- Guides the two vertical posts of a lifting platform that carries a turntable.
- It spans two upright steel walls, 10 mm thick, their middles 200 mm apart. Each has a notch 66.2 mm wide. Datum: the notch floors, midway between the walls.
- In each notch floor are two M5 threads, 12 mm deep and 44 mm apart.
- Posts: 30 mm, at 70 mm to each side of the middle. They run in lined flange bushes: 34 mm outside, 24 long, with a flange 42 x 2.
- The post ends hang 63 mm below the datum with the platform down, and 3 mm below it when up. With the platform down, the posts' top flanges stop 29 mm above the datum.
- Loads: 300 N m about the vertical and 1 kN sideways.
- The posts must not bind, and nobody should have to align anything.
- Build rate: 200 a year.

Two bushes in separate holders would have to be shimmed until the posts ran freely. One block holds both, and its two 34 mm bores are finished in a single clamping, so their spacing and parallelism come from the machine.

It is milled from 6061-T6, 220 x 66 x 25 mm. The height follows from the room: 25 plus the bush's 2 mm flange leaves 2 mm under the post flanges. It also backs the whole bush, and with the platform up the posts still pass right through.

The turntable's torque makes 300 / 0.14 = 2.1 kN at each post. With half the side force that is 2.6 kN, or 2600 / (30 x 24) = 3.6 MPa in the bush, which is low for a lined one.

The notches take the forces along the walls. Four M5 x 30 screws, their heads sunk 5.5 mm, hold the block down with 10.5 mm of thread.

CAD program (CadQuery, mm):

```python
"""Guide bridge. Holds both posts' bushes, so that nothing has to be aligned."""

import cadquery as cq

SIDES = (1, -1)  # right, left
CLEAR = {3: 3.4, 4: 4.5, 5: 5.5, 6: 6.6, 8: 9, 10: 11, 12: 13.5}  # ISO 273 medium
HEAD_D = {3: 5.5, 4: 7, 5: 8.5, 6: 10, 8: 13}  # ISO 4762
LEAD_IN = 0.5
WALL_X = 95
WALL_T = 10
BLOCK_BORE = 34
POST_X = 70
BRIDGE = (220, 66, 25)
BRIDGE_R = 3
BRIDGE_BOLTS = 44
BRIDGE_SINK = 5.5

BRIDGE_BORES = [(s * POST_X, 0) for s in SIDES]

bridge = (
    cq.Workplane("XY")
    .box(*BRIDGE, centered=(True, True, False))
    .edges("|Z")
    .fillet(BRIDGE_R)
    .faces(">Z")
    .workplane(origin=(0, 0, 0))
    .pushPoints(BRIDGE_BORES)
    .hole(BLOCK_BORE)
    .edges(cq.selectors.RadiusNthSelector(-1))
    .chamfer(LEAD_IN)
    .faces(">Z")
    .workplane(origin=(0, 0, 0))
    .rarray(2 * WALL_X + WALL_T, BRIDGE_BOLTS, 2, 2)
    .cboreHole(CLEAR[5], HEAD_D[5] + 1.5, BRIDGE_SINK)
)

result = bridge
```
